This is the bell-shaped lower cover of a reception robot, 150 a year, white, wiped with disinfectant and knocked by shoes and bags. Cover tooling must stay cheap.

Datum: the robot's centre on the floor. The hem is round, 286 mm in radius, 121 mm up. Four deck arms, 150 to 155 mm up, centre it: they end 276 mm out, 45° off the rear, and 268 mm out, 45° off the front. The top closes against the waist's slanted lower edge. In side view this rises at 52° from the front to a point 35 mm behind the centre and 591 mm up, then at 29°, blended with a 150 mm radius.

Four M4 screws hold the top to stays, 162 mm ahead and 101 mm behind, 13 mm to each side. The cover is lowered over a 40 mm column with clips, 116 mm wide in all. A round hatch of 248 mm sits at the rear, 300 mm up, with six M3 screws on a 234 mm circle.

A cover this large, at 150 a year, suits vacuum forming: one raised tool, and no seam to trap dirt. The bell narrows steadily from hem to top, so the shell lifts off the tool. The wall is 3 mm ABS, painted.

The slanted top is formed as a closed face, which stiffens the shell and gives the screws something to pull on. An 8 mm radius runs round its edge so that the sheet doesn't thin there. The router then opens it to 226 × 200 mm, which lets the column and its clips through with room for a hand. Seen from above, the opening ends about 20 mm short of the front screws and 17 mm short of the rear ones.

The hatch opening is not a plain circle. Six lobes reach 225 mm across, and between them a land of wall remains round each of the six 4 mm holes for heat-set inserts. The hatch covers the lobes.

All holes are made after forming, so the tool stays simple.

The part in CadQuery (millimetres):

```python
"""Skirt."""

import math
import cadquery as cq

SKIRT_WALL = 3
HEM_Z = 121
SKIRT_ROWS = [(105, -292, 288, 290), (121, -286, 286, 286), (165, -267, 279, 274), (211, -244, 271, 259), (256, -221, 264, 244), (301, -199, 256, 228),
              (350, -180, 245, 212), (430, -165, 225, 189), (496, -160, 205, 172), (561, -155, 181, 157), (604, -152, 161, 146), (690, -148, 114, 121)]
COLLAR_KNEE, COLLAR_FRONT_SLOPE, COLLAR_REAR_SLOPE, COLLAR_KNEE_R, COLLAR_EDGE = (35, 591), 52, 29, 150, 8
SKIRT_OPENING = (-29, 113, 100, 96)  # centre x, half length, half width, corner radius
CLEAR = {3: 3.4, 4: 4.5, 5: 5.5, 6: 6.6, 8: 9, 10: 11}  # clearance holes
INSERT_D = 4


def circle_of(r, count, start=0):
    return [(r * math.cos(math.radians(start + k * 360 / count)), r * math.sin(math.radians(start + k * 360 / count))) for k in range(count)]


STAY_SCREW_Y = 13
FRONT_STAY_X, REAR_STAY_X = -162, 101  # of the screws in the collar
HATCH_Z = 300
HATCH_SCREWS = circle_of(117, 6)
HATCH_LOBES, HATCH_LOBE_D = circle_of(50, 6, 30), 125  # the opening is 225 over its lobes, and leaves a land round each insert


def polar(r, angle):
    return cq.Vector(r * math.cos(math.radians(angle)), r * math.sin(math.radians(angle)))


def faired(rows, count):
    """Rows at even steps, on curves through the given ones that never overshoot them."""
    steps = [math.hypot(b[0] - a[0], max(abs(v - u) for u, v in zip(a[1:], b[1:]))) for a, b in zip(rows, rows[1:])]
    rates = [[(v - u) / h for u, v in zip(a, b)] for a, b, h in zip(rows, rows[1:], steps)]
    slopes = [rates[0], *([2 * p * q / (p + q) if p * q > 0 else 0 for p, q in zip(a, b)] for a, b in zip(rates, rates[1:])), rates[-1]]
    out = []
    for i in range(count):
        s, k = i * sum(steps) / (count - 1), 0
        while k < len(steps) - 1 and s > steps[k]:
            s, k = s - steps[k], k + 1
        t, h = s / steps[k], steps[k]
        out.append([(1 + 2 * t) * (1 - t) ** 2 * a + t * (1 - t) ** 2 * h * p + t * t * (3 - 2 * t) * b + t * t * (t - 1) * h * q
                    for a, b, p, q in zip(rows[k], rows[k + 1], slopes[k], slopes[k + 1])])
    return out


def oval_loft(rows, count, wall=0):
    """A solid through ellipses (z, front x, rear x, half width), less a wall measured square to the skin."""
    rows = faired(rows, count)
    sections = []
    for k, (z, *sizes) in enumerate(rows):
        below, above = rows[max(k - 1, 0)], rows[min(k + 1, count - 1)]
        front, rear, half = (v + way * wall * math.hypot(1, (above[i] - below[i]) / (above[0] - below[0])) for i, (v, way) in enumerate(zip(sizes, (1, -1, -1)), 1))
        a = (rear - front) / 2
        points = [cq.Vector((front + rear) / 2 + a * math.cos(t), half * math.sin(t), z) for t in (math.pi / 2 + i * math.pi / 8 for i in range(16))]
        sections.append(cq.Wire.assembleEdges([cq.Edge.makeSpline(points, periodic=True, parameters=list(range(17)))]))
    return cq.Solid.makeLoft(sections)


def on_skin(solid, outside, toward):
    """The plane that touches a body where a line from outside first meets it."""
    outside, toward = cq.Vector(outside), cq.Vector(toward)
    inside = cq.Edge.makeLine(outside, outside + toward * 200).intersect(solid)
    point = min((v.Center() for v in inside.Vertices()), key=lambda p: (p - outside).Length)
    normal = solid.facesIntersectedByLine(outside, toward)[0].normalAt(point)
    level = cq.Vector(0, 0, 1).cross(normal)
    return cq.Plane(origin=point, xDir=level, normal=normal)


def under_collar(drop=0):
    """All that lies below the skirt's slanted collar, drawn out to both sides."""
    middle, half_turn = (COLLAR_FRONT_SLOPE + COLLAR_REAR_SLOPE) / 2, (COLLAR_FRONT_SLOPE - COLLAR_REAR_SLOPE) / 2
    knee, reach = cq.Vector(*COLLAR_KNEE) - polar(drop / math.cos(math.radians(half_turn)), middle + 90), 520
    front, rear = knee - polar(reach, COLLAR_FRONT_SLOPE), knee + polar(reach, COLLAR_REAR_SLOPE)
    return (
        cq.Workplane("XZ", origin=(0, 400, 0))
        .polyline([(-reach, -50), (rear.x, -50), (rear.x, rear.y), (knee.x, knee.y), (front.x, front.y), (-reach, front.y)])
        .close()
        .extrude(800)
        .edges(cq.selectors.NearestToPointSelector((knee.x, 0, knee.y)))
        .fillet(COLLAR_KNEE_R - drop)
    )


def skirt_body(wall=0):
    body = cq.Workplane(obj=oval_loft(SKIRT_ROWS, 16, wall)).intersect(under_collar(wall))
    flank = body.faces().sort(lambda f: f.Area())[-1]
    return flank.edges().filter(lambda e: e.BoundingBox().zmin > 2 * HEM_Z).fillet(COLLAR_EDGE - wall)


def pierce(body, places, d, reach=15):
    for place in places:
        body = body.cut(cq.Workplane(place).cylinder(2 * reach, d / 2))
    return body


def collar_place(x, y=0):
    slope = math.radians(COLLAR_FRONT_SLOPE if x < COLLAR_KNEE[0] else COLLAR_REAR_SLOPE)
    return cq.Plane(
        origin=(x, y, COLLAR_KNEE[1] + (x - COLLAR_KNEE[0]) * math.tan(slope)),
        xDir=(0, 1, 0),
        normal=(-math.sin(slope), 0, math.cos(slope)),
    )


COLLAR_SCREWS = [collar_place(x, side * STAY_SCREW_Y) for x in (FRONT_STAY_X, REAR_STAY_X) for side in (-1, 1)]

outer = skirt_body()
hatch_plane = on_skin(outer.val(), (400, 0, HATCH_Z), (-1, 0, 0))
hatch_lobes = cq.Workplane(hatch_plane).pushPoints(HATCH_LOBES).cylinder(100, HATCH_LOBE_D / 2)
hatch_screws = [on_skin(outer.val(), hatch_plane.toWorldCoords((x, y, 30)), hatch_plane.zDir * -1) for x, y in HATCH_SCREWS]

opening = (
    cq.Workplane("XY", origin=(SKIRT_OPENING[0], 0, 2 * HEM_Z))
    .rect(2 * SKIRT_OPENING[1], 2 * SKIRT_OPENING[2])
    .extrude(500)
    .edges("|Z")
    .fillet(SKIRT_OPENING[3])
)

skirt = (
    outer
    .cut(cq.Workplane("XY").box(800, 800, HEM_Z, centered=(True, True, False)))
    .cut(skirt_body(SKIRT_WALL))
    .cut(opening)
)
skirt = pierce(skirt, COLLAR_SCREWS, CLEAR[4], SKIRT_WALL + 1)
skirt = skirt.cut(hatch_lobes)
skirt = pierce(skirt, hatch_screws, INSERT_D, SKIRT_WALL + 2)

result = skirt
```
